Two binocular barrels hang on a plastic frame. Design the lid that hides the frame and stops the barrels at fully open. Datum: frame midline, level with the optical axes; x runs forward from the eyecups, z up.

- Frame: 21.8 mm wide, rim at z 15.8, x 28.6 to 93.4. Pockets 4.5 mm across, floor z 12.4, at x 31.2 and 76. Tapping screws of 2.2 mm rise 5.1 mm through each floor.
- Focus wheel: 13.6 mm across, x 35.2 to 55.1, axis z 15. A finger works its top. Its bearings are open above: journals 4 mm across at x 34, 7.6 mm at x 57.
- Barrel shoulders: faces at y ±18.5, tops at z 20.1 (x 33) and 18.3 (x 75). One may push with 300 N.
- Front hinge pins: y ±14.85, z 12.5, heads end at x 94.6. Keep them in; folding shoulders pass below.
- Hinges: on the same axes, up to 7.4 mm across from x 28.3 to 88.4, then 6.6 mm to the pins' heads.

Visible, glossy, rained on. 50,000 a year.

This is a visible shell with a sideways load, so I mould it in ABS in a polished tool that parts along the crowned back, then lacquer it. The wall is 1.3 mm.

The 300 N arrives at one long edge. Cross ribs 0.95 mm thick carry it to two bosses, 4.4 mm across, that sit in the frame's pockets. Each boss has 12.7 mm² round its screw hole: 150 / 12.7 = 12 MPa. Two long ribs stand on the frame's rim and support the back.

The wheel's window is 14.4 mm wide, about 1.6 mm clear a side at the back's underside, where the wheel is 11.2 mm wide, and the wheel stands about 1.4 mm proud for the finger. Small pads reach down to 0.1 mm above the journals and close the bearings. A hood covers the front one.

The front end wall caps the hinge pins. Below the hinge axes I leave only a rounded band there, so that the folding shoulders pass.

The model, in CadQuery:

```python
"""Bridge cover."""

from math import cos, radians, sin, tan
import cadquery as cq

DRAFT = 0.6
PLAY = 0.1
EYE_SPAN = 73
LENGTH = 99.5
SHOULDER_Y = 18
ARM = 25
ARM_ANGLE = 30
HINGE = (ARM * cos(radians(ARM_ANGLE)), ARM * sin(radians(ARM_ANGLE)))  # from the optical axis
HINGE_Y, HINGE_Z = EYE_SPAN / 2 - HINGE[0], HINGE[1]
KNUCKLE_R = 3.7
COVER_X, COVER_END, COVER_Y, COVER_T, CROWN = 26.7, 96.5, EYE_SPAN / 2 - SHOULDER_Y - 0.02, 1.3, 1.3
COVER_TOP = [(33.3, 20.2), (40, 19), (75, 18.3), (COVER_END, 16.4)]  # (x, z) along its edge: crest, hollow, middle, end
END_FACE_TOP, END_FACE_SIDE, END_FACE_MID = 19.6, 10.3, 9.4
WINDOW_Y, WINDOW_BEVEL, HOOD_R, HOOD_L = 7.2, 1.1, 7.4, 5
FRAME_Y = 10.9
FRAME_TOP = 15.8
FRAME_T = 1.4
SCREW_X, SCREW_Z, BOSS_R, PILOT_R, PILOT_DEPTHS = (31.2, 76), 11, 2.2, 0.9, (7.6, 5.8)
RIBS, RIB_T = (29, 83), 0.95
WHEEL_R = 6.8
WHEEL_X = 35.2
WHEEL_END = 55.1
WHEEL_Z = 15
STUB_R = 2
END_GAP = 0.3
REAR_WALL, FRONT_WALL = (33.7, WHEEL_X - END_GAP), (WHEEL_END + END_GAP, 58)
NUT_R = 3.8


def drafted(origin, length, width, height, draft=DRAFT):
    """A block that starts at origin and widens by the draft over its height."""
    grow = 2 * abs(height) * tan(radians(draft))
    return (
        cq.Workplane("XY", origin=origin)
        .rect(length, width)
        .workplane(offset=height)
        .rect(length + grow, width + grow)
        .loft(ruled=True)
    )


def under_cover(depth):
    """All that lies that far or further below the bridge cover's crowned back."""
    crest, hollow, middle, end = [(x, z + CROWN - depth) for x, z in COVER_TOP]
    band = (COVER_X, END_FACE_TOP + CROWN - depth)
    spine_z = END_FACE_TOP - COVER_Y**2 / (2 * CROWN)
    # the bridge's back in side view: a hollow behind the crest, then one long arch
    return (
        cq.Workplane("XZ")
        .moveTo(*end)
        .threePointArc(middle, hollow)
        .tangentArcPoint(crest, relative=False)
        .lineTo(*band)
        .lineTo(band[0] - 20, band[1])
        .lineTo(band[0] - 20, -20)
        .lineTo(COVER_END + 20, -20)
        .lineTo(COVER_END + 20, end[1])
        .close()
        .revolve(40, (0, spine_z, 0), (1, spine_z, 0))
        .rotate((0, 0, spine_z), (1, 0, spine_z), -20)
    )


length, middle = COVER_END - COVER_X, (COVER_X + COVER_END) / 2
top = (middle, 0, END_FACE_TOP + 2)
hollow = drafted(top, length - 2 * COVER_T, 2 * COVER_Y + 2, -15).intersect(under_cover(COVER_T))

# screw bosses, ribs that stand on the frame, and pads that close the wheel's bearings
under = (
    cq.Workplane("XY", origin=(0, 0, SCREW_Z + FRAME_T))
    .pushPoints([(x, 0) for x in SCREW_X])
    .circle(BOSS_R)
    .extrude(10, taper=-DRAFT)
)
for s in (1, -1):
    under = under.union(
        drafted((sum(RIBS) / 2, s * (FRAME_Y - FRAME_T / 2), FRAME_TOP), RIBS[1] - RIBS[0], RIB_T, 6)
    )
for x in SCREW_X:  # cross ribs take the shoulders' push at the open stop to the bosses
    under = under.union(drafted((x, 0, FRAME_TOP + 0.6), RIB_T, 2 * COVER_Y - 0.4, 6))
for (start, end), r in ((REAR_WALL, STUB_R), (FRONT_WALL, NUT_R)):
    under = under.union(drafted((end - 1.1, 0, WHEEL_Z + r + PLAY), 1.6, 2.4, 4))
under = under.intersect(under_cover(COVER_T / 2))

face = (
    cq.Workplane("YZ")
    .moveTo(-COVER_Y, END_FACE_SIDE)
    .threePointArc((0, END_FACE_MID), (COVER_Y, END_FACE_SIDE))
    .lineTo(COVER_Y, 25)
    .lineTo(-COVER_Y, 25)
    .close()
    .extrude(LENGTH)
    .edges("|X")
    .edges("<Z")
    .fillet(1.5)
)
cover = (
    drafted(top, length, 2 * COVER_Y, -14, -DRAFT)
    .intersect(under_cover(0))
    .cut(hollow)
    .intersect(face)
)

# the folding shoulders pass under the front end face
front = cq.Workplane("YZ", origin=(COVER_END - 3, 0, HINGE_Z))
knuckles = front.slot2D(2 * HINGE_Y + 2 * (KNUCKLE_R - 0.2), 2 * (KNUCKLE_R - 0.2)).extrude(4)
shoulders = front.center(0, -5).rect(40, 10).extrude(4).cut(knuckles)
cover = cover.cut(shoulders).union(under)

start, end = WHEEL_X - END_GAP, WHEEL_END + END_GAP  # the wheel's window, with its bevel
sections = [
    cq.Sketch()
    .rect(end - start + grow * 1.1, 2 * (WINDOW_Y + grow))
    .vertices()
    .fillet(0.5 + grow / 3)
    .moved(cq.Location(((start + end) / 2 + grow * 0.45, 0, z)))
    for z, grow in ((17, 0), (19.3, 0.02), (21.8, WINDOW_BEVEL * 2.5))
]
cover = cover.cut(cq.Workplane("XY").placeSketch(*sections).loft(ruled=True))

# a hood over the wheel's front bearing
profile = (
    cq.Sketch()
    .polygon([
        (end + 0.05, 0),
        (end + 0.05, WHEEL_R - 0.2),
        (end + 1.2, HOOD_R + 0.2),
        (end + HOOD_L, 4.8),
        (end + HOOD_L, 0),
        (end + 0.05, 0),
    ])
    .vertices(">Y")
    .fillet(1)
)
hood = (
    cq.Workplane("XY", origin=(0, 0, WHEEL_Z))
    .placeSketch(profile)
    .revolve(360, (0, 0, 0), (1, 0, 0))
    .cut(under_cover(COVER_T - 0.3))
)
cover = cover.union(hood)

for x, depth in zip(SCREW_X, PILOT_DEPTHS):
    cover = cover.cut(
        cq.Workplane("XY", origin=(x, 0, SCREW_Z + FRAME_T)).circle(PILOT_R).extrude(depth, both=True)
    )

result = cover
```
